Two 3 mm body covers of a robot, front and rear, meet on its left side at y = 0 with a 1 mm gap, and 120 times a year something inside has to keep their edges flush from 203 to 510 mm above the floor, tie them to the frame and give the removable rear cover its threads. With x to the left and y rearward from the robot's axis, the covers' outer half width is 253 at 203 high, 246 at 340, 238 at 420 and 224 at 510. The frame's shelf has its top 403 high, its outer edge at x 218 and an M3 thread at (210, 16), but the welded frame may put it 2.5 mm out in plan and 3 mm out in height; the rear cover's M4 screws enter square to its surface at y 16, heights 235 and 414.

The piece has to follow a double-curved wall and carry threads and a lug, at 120 a year. Sintered PA12 does that without a tool. It stays unpainted, for bonding to the front cover.

A tongue 20 mm wide and 2.5 mm thick laps both covers behind the gap. An 8.5 mm wide spine stiffens it over its 307 mm. On the tongue stands a 0.8 mm rib that enters the gap and stops 1.5 mm below the outer surface, so it spaces the edges without showing at the front.

At the shelf the tongue grows into a block 56 mm long and 22 mm high, with room for a brass M4 insert. A smaller block at 235 mm takes the second one. The lug reaches in over the shelf, its underside nominally 3 mm above it. Shims fill whatever gap the frame leaves, from 0 to 6 mm. Its 8 mm hole lets the M3 screw stand 2.5 mm off centre in any direction, under a wide washer.

The model, in CadQuery:

```python
"""Left hem block. Its tongue laps the side seam, and is bonded into a front shell with the rib against the rim; its lug is shimmed and screwed to a shelf, and it takes the rear shell's screws."""

import math
import cadquery as cq

INSERT_L = {3: 6, 4: 8}
INSERT_HOLE = {3: 4, 4: 5}
GLUE = 0.1
WALL = 3
SKIN = ((180, 254, 254, 2), (260, 251, 251, 2), (340, 246, 246, 2), (420, 238, 237, 2), (505, 225, 222, 2.04), (595, 206, 200, 2.1), (665, 187, 179, 2.17),
        (730, 169, 158, 2.25), (790, 152, 140, 2.32), (845, 137, 125, 2.38), (900, 126, 113, 2.4), (960, 122, 106, 2.4), (1020, 127, 106, 2.4), (1080, 139, 110, 2.42),
        (1140, 153, 110, 2.48), (1190, 161, 102, 2.55), (1222, 162, 89, 2.55), (1241, 154, 75, 2.45), (1256, 131, 59, 2.3), (1267, 105, 43, 2.15), (1275, 76, 27, 2), (1280, 46, 13, 2))
SKIRT_Z = 203
WAIST_Z = 748
SEAM = 1
SHELVES = {"computer": (403, 92, -185, 180), "printer": (616, 98, -134, 68), "reader": (879, 92, -96, 68), "chest": (1013, 92, -58, 68)}  # top, half width, front, back
BLOCK_T, BLOCK_L, BLOCK_H, BLOCK_LUG, BLOCK_Y = 13, 56, 22, 16, 16
LUG = (22, 20, 6)
LUG_ROOM = 11
LUG_HOLE = 8
SHIM = (16, 20, 3)
LUG_Y = {"computer": BLOCK_Y, "printer": BLOCK_Y, "reader": 38, "chest": BLOCK_Y}  # staggered, so that a driver passes the block above
HOOP_H = 16
HOOP_Z, HEM_SCREW_Z = WAIST_Z - HOOP_H / 2, 235
TONGUE_W, TONGUE_T, TONGUE_SPINE, RIB_H = 20, 2.5, 8.5, 1.5
TONGUES = {"computer": (SKIRT_Z, 510), "printer": (510.5, HOOP_Z), "reader": (HOOP_Z + HOOP_H + 0.5, 950), "chest": (950.5, 1145)}


def running(steps):
    """The distance run at the start and after each step."""
    run = [0]
    for step in steps:
        run.append(run[-1] + step)
    return run


def curve(points):
    """400 points on the natural spline through these, whose first three numbers set the spacing."""
    steps = [math.dist(a[:3], b[:3]) for a, b in zip(points, points[1:])]
    bends = [[0] * len(points[0]) for _ in points]
    for _ in range(30):
        for k in range(1, len(points) - 1):
            p, q = steps[k - 1:k + 1]
            bends[k] = [(6 * ((c - b) / q - (b - a) / p) - p * u - q * v) / (2 * (p + q)) for a, b, c, u, v in zip(*points[k - 1:k + 2], bends[k - 1], bends[k + 1])]
    run, out = running(steps), []
    for i in range(400):
        s = run[-1] * i / 399
        k = min(sum(r <= s for r in run), len(steps)) - 1
        t = (s - run[k]) / steps[k]
        out.append([a + (b - a) * t - t * (1 - t) * steps[k] ** 2 * ((2 - t) * u + (1 + t) * v) / 6 for a, b, u, v in zip(points[k], points[k + 1], bends[k], bends[k + 1])])
    return out


SKIN_ROWS = curve(SKIN)


def point_at(line, value, column):
    """The point of a line at which that column has the value."""
    k = min(max(sum(p[column] <= value for p in line), 1), len(line) - 1)
    t = (value - line[k - 1][column]) / (line[k][column] - line[k - 1][column])
    return [a + (b - a) * t for a, b in zip(line[k - 1], line[k])]


def oval(turn, along, a, b, full):
    """A point of an oval section; full is 2 for an ellipse, and more for a squarer one."""
    c, s = math.cos(turn), math.sin(turn)
    r = (abs(c) ** full + abs(s) ** full) ** (1 / full)
    return a * c / r, b * s / r, along


def meridian(rows, section, turn, depth):
    """A line along the body, depth under its surface."""
    line, out = [section(turn, *r) for r in rows], []
    for k, (p, r) in enumerate(zip(line, rows)):
        u = [b - a for a, b in zip(section(turn - 0.001, *r), section(turn + 0.001, *r))]
        v = [b - a for a, b in zip(line[max(k - 1, 0)], line[min(k + 1, len(line) - 1)])]
        normal = [u[i - 2] * v[i - 1] - u[i - 1] * v[i - 2] for i in range(3)]
        out.append([c - depth * n / math.hypot(*normal) for c, n in zip(p, normal)])
    return out


def sculpt(rows, start, end, depth=0, section=oval, sections=20, spans=32):
    """A smooth solid along z, depth under the surface that the rows give."""
    lines = [meridian(rows, section, k * math.tau / spans, depth) for k in range(spans)]
    run = running(math.dist(a, b) for a, b in zip(lines[0], lines[0][1:]))
    scale = [(s, p[2]) for s, p in zip(run, lines[0])]
    first, last = point_at(scale, start, 1)[0], point_at(scale, end, 1)[0]
    wires = []
    for i in range(sections):
        level = point_at(scale, first + (last - first) * i / (sections - 1), 0)[1]
        points = [cq.Vector(*point_at(line, level, 2)) for line in lines]
        points = points[-spans // 4:] + points[:-spans // 4]
        edge = cq.Edge.makeSpline(points, periodic=True, parameters=list(range(spans + 1)))
        wires.append(cq.Wire.assembleEdges([edge]))
    return cq.Solid.makeLoft(wires)


def on_surface(rows, section, along, column, value, turns):
    """The point of a surface between two turns at which a column has the value, and the outward normal there."""
    def point(turn):
        return cq.Vector(*point_at(meridian(rows, section, turn, 0), along, 2))
    low, high = turns
    row = point_at(rows, along, 0)
    for _ in range(30):
        middle = (low + high) / 2
        low, high = (middle, high) if section(middle, *row)[column] < value else (low, middle)
    across = point(low + 0.01) - point(low - 0.01)
    up = cq.Vector(*section(low, *point_at(rows, along + 1, 0))) - cq.Vector(*section(low, *point_at(rows, along - 1, 0)))
    return point(low), across.cross(up).normalized()


def bore(point, normal, d, low, high):
    """A cylinder to cut, from low to high along the normal at this point."""
    return cq.Solid.makeCylinder(d / 2, high - low, point + normal * low, normal)


def shell_screw(level):
    """Where a rear shell is screwed to the block on this shelf, or at the hem."""
    return on_surface(SKIN_ROWS, oval, HEM_SCREW_Z if level == "hem" else SHELVES[level][0] + BLOCK_H / 2, 1, BLOCK_Y, (0, 1))


def lug_x(shelf):
    """The screw that holds a block to its shelf stands this far out."""
    return round(min(point_at(SKIN_ROWS, SHELVES[shelf][0] + z, 0)[1] for z in (0, BLOCK_H)) - WALL - BLOCK_T - LUG_ROOM)


def under_skin(low, high, depth):
    return sculpt(SKIN_ROWS, low - 5, high + 5, depth, sections=5 + int((high - low) / 20))


shelf = "computer"

z, x, y, (low, high), outward = SHELVES[shelf][0], lug_x(shelf), LUG_Y[shelf], TONGUES[shelf], (False, True, False)
screwed = [shell_screw(level) for level in (shelf, "hem")]

rib = (
    cq.Workplane("XY", origin=(0, 0, low))
    .box(300, SEAM - 2 * GLUE, high - low, centered=outward)
    .intersect(under_skin(low, high, WALL - RIB_H))
    .cut(under_skin(low, high, WALL + 1))
)

spine = cq.Workplane("XY", origin=(0, 0, low)).box(300, TONGUE_SPINE, high - low, centered=outward)
tongue = (
    cq.Workplane("XY", origin=(0, 0, low))
    .box(300, TONGUE_W, high - low, centered=outward)
    .cut(under_skin(low, high, WALL + GLUE + TONGUE_T))
    .union(spine)
    .cut(under_skin(low, high, WALL + GLUE + TONGUE_T + TONGUE_SPINE))
)

shelf_block = cq.Workplane("XY", origin=(x + LUG_ROOM, y - BLOCK_Y, z)).box(40, BLOCK_L, BLOCK_H, centered=outward)
lug = cq.Workplane("XY", origin=(x + 2, y, z + SHIM[2])).box(*LUG, centered=(True, True, False))
hem_block = (
    cq.Workplane("XY", origin=(round(screwed[1][0].x) - WALL - BLOCK_T, BLOCK_Y / 2, HEM_SCREW_Z - BLOCK_LUG / 2))
    .box(40, BLOCK_Y + BLOCK_LUG, BLOCK_LUG, centered=outward)
)

block = (
    tongue
    .union(shelf_block)
    .union(lug)
    .union(hem_block)
    .intersect(under_skin(low, high, WALL + GLUE))
    .union(rib)
    .cut(bore(cq.Vector(x, y, z + SHIM[2]), cq.Vector(0, 0, 1), LUG_HOLE, 0, LUG[2]))
)
for point, normal in screwed:
    block = block.cut(bore(point, normal, INSERT_HOLE[4], -WALL - INSERT_L[4] - 2, 0))

result = block
```
